This piece forms floor, bow and stern of the watertight hull box of a tracked fire robot. Datum: inside corner of floor and stern, on the centre line.

- Two S235 side walls, 410 mm apart and 347 high, close its sides. The bow starts 814 ahead and leans 27° forward.
- A battery, 336 wide and 168 high, slides out level through the bow, its underside 33 above the floor. The lid there has 16 M4 screws on a 376 × 232 rectangle, six by four, centred 136 up the bow.
- Through the stern pass: an 88.9 pipe, 206 high; two M12 tow eyes at ±175, 29 high, held by a beam inside (2.5 kN); M16 x 1.5 fittings at ±110 and ±170, 276 high, at +165, 86 high, and at −150, 206 high; 22 mm fuse holders at ±100, 76 high.

IP65, outdoors. We build 40 a year.

The box must stay tight where water collects, so floor, bow and stern are one sheet, folded twice, with no seam across the bottom corners. S235 welds to the side walls. It is 4 mm thick, laser cut and folded at an inside radius of 5.

The bow opening is 352 × 208 mm. That leaves 8 mm on each side of the battery and about 4 under it, and the lid's screws stand 12 mm outside the edge. Their M4 threads sit straight in the sheet: 4 / 0.7 gives 5.7 turns, so no nuts are needed inside. The M16 x 1.5 fittings get only 2.7 turns, enough to hold a gland, but they need sealant.

The tow eyes pass through plain 13 mm holes, so their pull goes into the beam and not into thin threads. The pipe's hole is 0.4 mm wider than the pipe, for welding. Threads are tapped after welding.

The model, in build123d:

```python
"""Tub floor. The brief's datum lies at (0, 356, 209); y runs aft and z up."""

from math import cos, radians, sin, tan
from build123d import *

PANEL = {"Stop button": (170, 485), "Main switch": (110, 485), "Charge gauge": (-110, 485), "Charging socket": (-170, 485)}  # (x, z) of the M16 fittings in the stern for these devices' cables
VENT = (-150, 415)
VALVE_GLAND, PANEL_HOLE = (165, 295), 22.3
STERN_FUSES = {"Branch fuse": (100, 285), "Charge fuse": (-100, 285)}  # (x, z)
TUB_HALF = 205
TUB_FLOOR = 4
TUB_BEND = 5
FLOOR_Z = 209
TUB_Z = 556
BOW_Y, BOW_RAKE, STERN_Y = -458, 27, 356
HATCH_OPENING = 352
HATCH_SPAN = (32, 240)
LID_SCREW = 12
TOW_X = 175
TOW_Z = 238
TOW_EYES = ((-TOW_X, TOW_Z), (TOW_X, TOW_Z))
FEED_D = 88.9
FEED_Z = 415
STERN_OUT = STERN_Y + TUB_FLOOR
CLEAR = {3: 3.4, 4: 4.5, 5: 5.5, 6: 6.6, 8: 9, 10: 11, 12: 13, 16: 17}
WELD_GAP = 0.4
X, Y, Z = Vector(1, 0, 0), Vector(0, 1, 0), Vector(0, 0, 1)


def at(origin, z=Z, x=None):
    return Location(Plane(Vector(origin), x_dir=x, z_dir=z))


def border(size, columns, rows, about=(0, 0)):
    """Evenly spaced points round a rectangle."""
    return [(about[0] + size[0] * (i / (columns - 1) - 0.5), about[1] + size[1] * (j / (rows - 1) - 0.5))
            for i in range(columns) for j in range(rows) if i in (0, columns - 1) or j in (0, rows - 1)]


def folded(facets, thickness, radius, inside):
    """Sheet metal from the corners of its inner faces. Each facet is bent from an earlier one along the edge that they share."""
    facets = [[Vector(p) for p in facet] for facet in facets]
    normals = [Face(Wire.make_polygon(facet)).normal_at() for facet in facets]
    normals = [n if n.dot(facet[0] - Vector(inside)) > 0 else -n for n, facet in zip(normals, facets)]
    shared = lambda i, j: [p for p in facets[i] if any((p - q).length < 1e-6 for q in facets[j])]
    bends = [next((i, j, *shared(i, j)) for i in range(j) if len(shared(i, j)) == 2) for j in range(1, len(facets))]
    flats, starts = [list(facet) for facet in facets], {}
    for i, j, a, _ in bends:
        setback = radius * tan(radians(normals[i].get_angle(normals[j])) / 2)
        for this, other in ((i, j), (j, i)):
            away = (normals[this] * normals[this].dot(normals[other]) - normals[other]).normalized()
            starts[this, other] = start = a + away * setback, away
            kept = []
            for p, q in zip(flats[this], [*flats[this][1:], flats[this][0]]):
                hp, hq = ((point - start[0]).dot(away) for point in (p, q))
                kept += [p] * (hp >= 0) + ([p + (q - p) * (hp / (hp - hq))] if hp * hq < 0 else [])
            flats[this] = kept
    solids = [Solid.extrude(Face(Wire.make_polygon(flat)), n * thickness) for flat, n in zip(flats, normals)]
    for i, j, a, _ in bends:
        axis = normals[i].cross(normals[j]).normalized()
        spans = [[(p - a).dot(axis) for p in flats[this] if abs((p - starts[this, other][0]).dot(starts[this, other][1])) < 1e-6] for this, other in ((i, j), (j, i))]
        p, q = (starts[i, j][0] + axis * s for s in (max(map(min, spans)), min(map(max, spans))))
        edge = Face(Wire.make_polygon([p, q, q + normals[i] * thickness, p + normals[i] * thickness]))
        solids.append(Solid.revolve(edge, normals[i].get_angle(normals[j]), Axis(p - normals[i] * radius, axis)))
    return solids[0].fuse(*solids[1:]).clean()


BOW_UP = Vector(0, -sin(radians(BOW_RAKE)), cos(radians(BOW_RAKE)))
BOW_TOP = BOW_Y - (TUB_Z - FLOOR_Z) * tan(radians(BOW_RAKE))
BOW = at(Vector(0, BOW_Y, FLOOR_Z) + X.cross(BOW_UP) * TUB_FLOOR, X.cross(BOW_UP), X) * Pos(0, sum(HATCH_SPAN) / 2)
STERN = at((0, STERN_OUT, 0), -Y, X)
HATCH_SIZE = (HATCH_OPENING, HATCH_SPAN[1] - HATCH_SPAN[0])
HATCH_SCREWS = border([s + 2 * LID_SCREW for s in HATCH_SIZE], 6, 4)

profile = [(BOW_TOP, TUB_Z), (BOW_Y, FLOOR_Z), (STERN_Y, FLOOR_Z), (STERN_Y, TUB_Z)]
strip = lambda a, b: [(-TUB_HALF, *a), (TUB_HALF, *a), (TUB_HALF, *b), (-TUB_HALF, *b)]
with BuildPart() as floor:
    add(folded([strip(*profile[1:3]), strip(*profile[:2]), strip(*profile[2:])], TUB_FLOOR, TUB_BEND, (0, 0, FEED_Z)))
    with BuildSketch(BOW):
        RectangleRounded(*HATCH_SIZE, 5)
        with Locations(*HATCH_SCREWS):
            Circle(4 / 2)
    extrude(amount=-TUB_FLOOR, mode=Mode.SUBTRACT)
    with BuildSketch(STERN):
        for d, points in ((FEED_D + WELD_GAP, [(0, FEED_Z)]), (16, [*PANEL.values(), VENT, VALVE_GLAND]), (PANEL_HOLE, STERN_FUSES.values()), (CLEAR[12], TOW_EYES)):
            with Locations(*points):
                Circle(d / 2)
    extrude(amount=TUB_FLOOR, mode=Mode.SUBTRACT)

result = floor.part
```
